A network module needs a marking that stays readable while the module slides in and out of a close-fitting metal cage. It goes into a recess in the module's metal top, 24.0 x 10.8 mm and 0.3 deep with corners of radius 0.2, and must not stand above the surface. The case runs at 0 to 70 °C in dry indoor rooms, the marking is placed during assembly, and 200,000 are used a year.

The cage would scrape off anything that stands proud, so the label has to lie well down in its 0.3 recess. Polyester film with adhesive, 0.1 thick, sits 0.2 below the surface and bears 70 °C.

The outline is 23.6 x 10.2. That leaves 0.2 at each end and 0.3 at each side, enough to place it without an edge climbing the recess wall. Corners of radius 0.5 clear the recess's own 0.2 corners and are less likely to lift than sharp ones. A steel-rule die cuts this plain outline from printed sheet.

The part in CadQuery (millimetres):

```python
"""Label."""

import cadquery as cq

LABEL, LABEL_R = (23.6, 10.2, 0.1), 0.5

result = cq.Workplane("XY").box(*LABEL, centered=(True, True, False)).edges("|Z").fillet(LABEL_R)
```
